- Lines the sloping floor of a tipping hopper, so that wet soil and clay slide off it and don't wear the 1 mm steel sheet beneath.
- The sheet, measured up the slope from its foot: 1,308 mm long, 545 mm wide at the foot and 822 mm at the open lip, with straight sides. Side walls stand along both long edges.
- Fully tipped, the slope falls at 33°, or 23° when the vehicle stands nose-down on a hill.
- Load: 150 kg of soil, tipped out many times a day. Nothing may creep under the foot.
- Full sun and frost; allow for 40 K of warming after fitting.
- The steel sheet may be drilled wherever the liner needs it.
- 60 a year.

On polyethylene, wet soil has a friction of 0.2 to 0.4 and slides from about 22°, just inside the 23° available. So I take 3 mm HDPE, cut on the router's vacuum table with one cutter.

The plastic grows by about 0.2 mm per metre and kelvin, so I hold it at the foot only, by four slots of 16 × 10.5 that run across the slope, under a steel strip that also keeps soil out. Above that, nine slots of 30 × 24 run up the slope. They fit round 10 mm nut heads as high as the liner is thick. Sheet sold as 3 mm may be 0.2 mm over, and the washers would then pinch it, so a 0.5 mm shim ring of 10 mm outside diameter goes on each head, under the washer. The strip gets no shims, which would let soil in: its screws are turned only until it lies on the sheet, and threadlocker holds them.

Lengthways, the farthest slot needs 1.121 × 0.2 × 40 = 9 mm and gives 10. Sideways, the outermost slots need 2.8 mm and still give 3.6 after those 9 mm; slots of 28 × 14 would give 2 at most, and nothing at the end of their travel. The outer foot slots need 1.8 mm and give (16 − 10.5) / 2 = 2.75 with the sheet drawn against the heads, where round 10.5 mm holes would give 0.25. After 9 mm of growth a slot's far end lies 15 + 9 = 24 mm from its screw, and soil would get past a 30 mm washer to the steel, so I ask the washers' designer for 50 mm ones. The model below leaves out the washers and shim rings. Ripples in hot sun are still to be tested.

The liner is cut 4 mm clear of the side walls, which leaves room for its growth and for play in the foot slots, and runs 10 mm past the lip, so soil drops clear of the steel edge.

The part in CadQuery (millimetres):

```python
"""Chute liner. Held under a strip at the chute's foot, and free to creep under washers above it. x runs up the chute."""

import math
import cadquery as cq


def sin(degrees):
    return math.sin(math.radians(degrees))


def tan(degrees):
    return math.tan(math.radians(degrees))


PAN_Z = 940
PAN_Y = 272.5
LIP_Z = 1212
SIDE_LEAN = 27
CHUTE_SLOPE = 12
CHUTE_SLANT = (LIP_Z - PAN_Z) / sin(CHUTE_SLOPE)
LIP_Y = PAN_Y + (LIP_Z - PAN_Z) * tan(SIDE_LEAN)
LINER_T, LINER_GAP, LINER_OVER, LINER_FOOT_SLOT, LINER_SLOT = 3, 4, 10, (16, 10.5), (30, 24)  # the slots let it grow by 9 toward the lip and, at the same time, by 3 to each side
LINER_STRIP = (30, 1.5)
LINER_HOLES = [(LINER_GAP + LINER_STRIP[0] / 2, y) for y in (-225, -75, 75, 225)]  # up the chute and across it
LINER_SLOTS = [(x, way * y) for x, y in ((390, 265), (765, 305), (1140, 345)) for way in (-1, 0, 1)]


liner = (
    cq.Workplane("XY")
    .polyline([(x, side * (half - LINER_GAP)) for x, side, half in
               ((LINER_GAP, -1, PAN_Y), (CHUTE_SLANT + LINER_OVER, -1, LIP_Y), (CHUTE_SLANT + LINER_OVER, 1, LIP_Y), (LINER_GAP, 1, PAN_Y))])
    .close()
    .extrude(LINER_T)
    .edges("|Z")
    .fillet(5)
    .pushPoints(LINER_HOLES)
    .slot2D(*LINER_FOOT_SLOT, angle=90)  # across the chute
    .cutThruAll()
    .pushPoints(LINER_SLOTS)
    .slot2D(*LINER_SLOT)
    .cutThruAll()
)

result = liner
```
